Output shaft of an air-driven swivel table. Heights are from the drive's foot.
- Two opposed racks, module 1, 20 degrees, have pitch lines 9 from the axis. Their teeth are 15.4 wide there, centred at height 18.5.
- Bearings with 15 mm bores: height 2 to 7, pressed on from below, and 32.5 to 41.5. Their inner rings are 17.9 and 20.4 across outside.
- The table's 15 H7 hub stands on the upper bearing, from 41.5 to 53.8, with a 5 x 5 x 12 key. An M15 x 1 lock nut, 5 high, draws it down at 15 N·m.
- At mid-stroke each rack has a tooth gap opposite the axis, and the table's key must point straight at one of them.
- The shaft enters from above through a 24.5 mm cavity.
- Four switch leads, each 3 across, pass along the axis.
- Peak torque 3.8 N·m, half a turn to and fro. At each end one rack pushes on the other through the teeth, 485 N sideways on the shaft.
- 300 a year.

The pitch lines fix 18 teeth. Their root circle is 15.5, just above the 15 mm journals, so a hob can run straight through and pinion and shaft are one piece. 42CrMo4 is turned, keyseated and hobbed, then hardened at the teeth and ground at the journals.

- Toothed length 17, from height 10 to 27, covers the racks.
- Collars of 17.5 locate both bearings and stay within their inner rings.
- The bore is 7.4, because four 3 mm leads need a 7.24 circle. Its upper mouth has a 0.3 chamfer, because a sharp edge can cut the leads. That leaves 0.5 of wall there under the keyseat.
- The keyseat, 3 deep, leaves 0.8 of wall over the bore. Below the mouth's chamfer that is the thinnest place, though torsion in the plain hollow section is only about 6 MPa at 3.8 N·m. The lock nut loads the shaft more: it pulls with about 15,000 / (0.2 × 15) = 5,000 N, or 55 MPa on the 91 mm² that the keyseat leaves at the relief. 42CrMo4 bears that easily.
- The sideways 485 N bends the shaft between its bearings with 485 × 14 × 18.5 / 32.5 = 3,900 N·mm, about 11 MPa at the root circle.
- The keyseat runs out through the thread, so the key can be put in from the top.
- The keyseat is in line with a tooth, and the hobbing is timed from it. In line with a gap, it would set the table 10 degrees off.
- A 13.6 mm relief separates the ground hub seat from the M15 x 1 thread.

CAD program (CadQuery, mm):

```python
"""Pinion shaft."""

import math
import cadquery as cq

EDGE, LEAD = 0.3, 0.5  # broken edge, lead-in
MODULE, TEETH, PRESSURE, BACKLASH = 1, 18, 20, 0.06
PITCH_R = MODULE * TEETH / 2
JOURNAL_D = 15
JOURNAL_FIT = 0.005
HUB_D = 14.98
COLLAR_D = 17.5
HOLLOW_D = 7.4  # passes the leads of the grippers' four switches, up to 3 across, side by side
LOW_W = 5
LOW_Z = 2
TOP_W = 9
TOP_Z = 32.5
SHAFT_Z0, TEETH_Z0, TEETH_Z1, RELIEF_Z0, RELIEF_Z1, SHAFT_Z1, RELIEF_D = 1.5, 10, 27, 52, 53.8, 59.5, 13.6
COLLAR_Z0, HUB_Z0 = LOW_Z + LOW_W, TOP_Z + TOP_W
KEY_W = 5
KEY_L = 12
KEY_Z = 41.6
KEY_DEPTH = 3


def polar(r, angle):
    return r * math.cos(math.radians(angle)), r * math.sin(math.radians(angle))


def tooth_gap():
    """One gap of the involute pinion, about the x axis."""
    base, root, tip = PITCH_R * math.cos(math.radians(PRESSURE)), PITCH_R - 1.25 * MODULE, PITCH_R + 1.1 * MODULE
    involute = lambda r: math.sqrt((r / base) ** 2 - 1) - math.acos(base / r)
    half = lambda r: math.degrees((math.pi * MODULE / 2 + BACKLASH) / (2 * PITCH_R) + involute(r) - involute(PITCH_R))
    flank = [polar(r, half(r)) for r in (base, (base + PITCH_R) / 2, PITCH_R, (PITCH_R + tip) / 2, tip)]
    opposite = [(x, -y) for x, y in reversed(flank)]
    return (
        cq.Workplane("XY", origin=(0, 0, COLLAR_Z0))
        .moveTo(root, 0)
        .lineTo(*polar(root, half(base)))
        .lineTo(*flank[0])
        .spline(flank[1:], includeCurrent=True)
        .lineTo(tip, 0)
        .lineTo(*opposite[0])
        .spline(opposite[1:], includeCurrent=True)
        .lineTo(*polar(root, -half(base)))
        .close()
        .extrude(TOP_Z - COLLAR_Z0)
    )


def shaft_outline():
    """The turned blank."""
    hollow, journal, hub, collar, tip, relief = HOLLOW_D / 2, (JOURNAL_D + JOURNAL_FIT) / 2, HUB_D / 2, COLLAR_D / 2, PITCH_R + MODULE, RELIEF_D / 2
    return [(hollow, SHAFT_Z0 + LEAD), (hollow + LEAD, SHAFT_Z0), (journal - LEAD, SHAFT_Z0), (journal, SHAFT_Z0 + LEAD), (journal, COLLAR_Z0), (collar, COLLAR_Z0), (collar, TEETH_Z0),
            (tip - LEAD, TEETH_Z0), (tip, TEETH_Z0 + LEAD), (tip, TEETH_Z1 - LEAD), (tip - LEAD, TEETH_Z1), (collar, TEETH_Z1), (collar, TOP_Z),
            (journal, TOP_Z), (journal, HUB_Z0), (hub, HUB_Z0), (hub, RELIEF_Z0), (relief, RELIEF_Z0), (relief, RELIEF_Z1),
            (JOURNAL_D / 2, RELIEF_Z1), (JOURNAL_D / 2, SHAFT_Z1 - LEAD), (JOURNAL_D / 2 - LEAD, SHAFT_Z1), (hollow + EDGE, SHAFT_Z1), (hollow, SHAFT_Z1 - EDGE)]


KEY_SEAT = cq.Plane(origin=(JOURNAL_D / 2 - KEY_DEPTH, 0, KEY_Z), xDir=(0, 0, 1), normal=(1, 0, 0))  # x up the shaft, from the key's round end

shaft = cq.Workplane("XZ").polyline(shaft_outline()).close().revolve(360, (0, 0, 0), (0, 1, 0))

gap = tooth_gap()
for i in range(TEETH):
    shaft = shaft.cut(gap.rotate((0, 0, 0), (0, 0, 1), (i + 0.5) * 360 / TEETH))

keyway = (  # it runs out through the thread
    cq.Workplane(KEY_SEAT)
    .center(KEY_L + KEY_W / 2, 0)
    .slot2D(2 * KEY_L + KEY_W, KEY_W)
    .extrude(KEY_W)
)

result = shaft.cut(keyway)
```
